A stepper motor's rotor has two toothed iron cores on one shaft, with an axially magnetised ring, 10.8 mm across, between them. Both cores are the same piece, set half a tooth apart at assembly.

What the core must suit:
- two phases and a full step of 1.8°;
- a stator bore of 11.20 mm, with an air gap between 0.04 and 0.08 mm;
- a shaft seat of 5.01 mm, on which the core must hold without a key; it swells by about 0.005 mm across when pressed on;
- 5.53 mm of length, from the shaft's collar to a fixed boss in the end cap, which it must never touch;
- torque of 14 N mm from the whole rotor, with flux that changes at every step.

Two go into each motor: 6,000 a year, besides a sister range.

Four steps must move the rotor by one tooth, so it needs 360/(4 × 1.8) = 50 teeth.

The flux changes at every step, and solid iron would carry eddy currents. The core is therefore stacked from 15 stamped sheets of 0.35 mm electrical steel. At 5.25 mm long it leaves about 0.28 mm to the cap's boss.

The teeth are parted by 50 round-bottomed slots, 0.43 mm wide and 0.3 mm deep, which leave each tooth about 0.27 mm wide at the rim.

The outside is ground to 11.09 mm. Pressed on its shaft it grows to about 11.095 mm, which gives an air gap of just over 0.05 mm. The bore is 5.00 mm, so the 5.01 mm seat grips it by 0.01 mm. There is no key or mark for the half-tooth offset: a toothed nest in the press sets it, so one stamping serves both ends.

The model, in CadQuery:

```python
"""Rotor core."""

import cadquery as cq

TIGHT = 0.01  # interference of a press fit
SHEET = 0.35
CORE_SHEETS = 15
ROTOR_TEETH = 50
STATOR_BORE = 11.2
AIR_GAP = 0.05
TOOTH_GAP, TOOTH_DEPTH = 0.43, 0.3
ROTOR_D = STATOR_BORE - 2 * AIR_GAP - TIGHT  # a core swells on its seat, by about half of TIGHT
CORE_L, CORE_BORE = CORE_SHEETS * SHEET, 5
stock = 0

core = (
    cq.Workplane("XY")
    .circle((ROTOR_D + stock) / 2)
    .circle((CORE_BORE - stock) / 2)
    .extrude(CORE_L)
)
slots = (
    cq.Workplane("XY")
    .polarArray(ROTOR_D / 2, 180 / ROTOR_TEETH, 360, ROTOR_TEETH)
    .slot2D(2 * TOOTH_DEPTH, TOOTH_GAP)
    .extrude(CORE_L)
)

result = core.cut(slots)
```
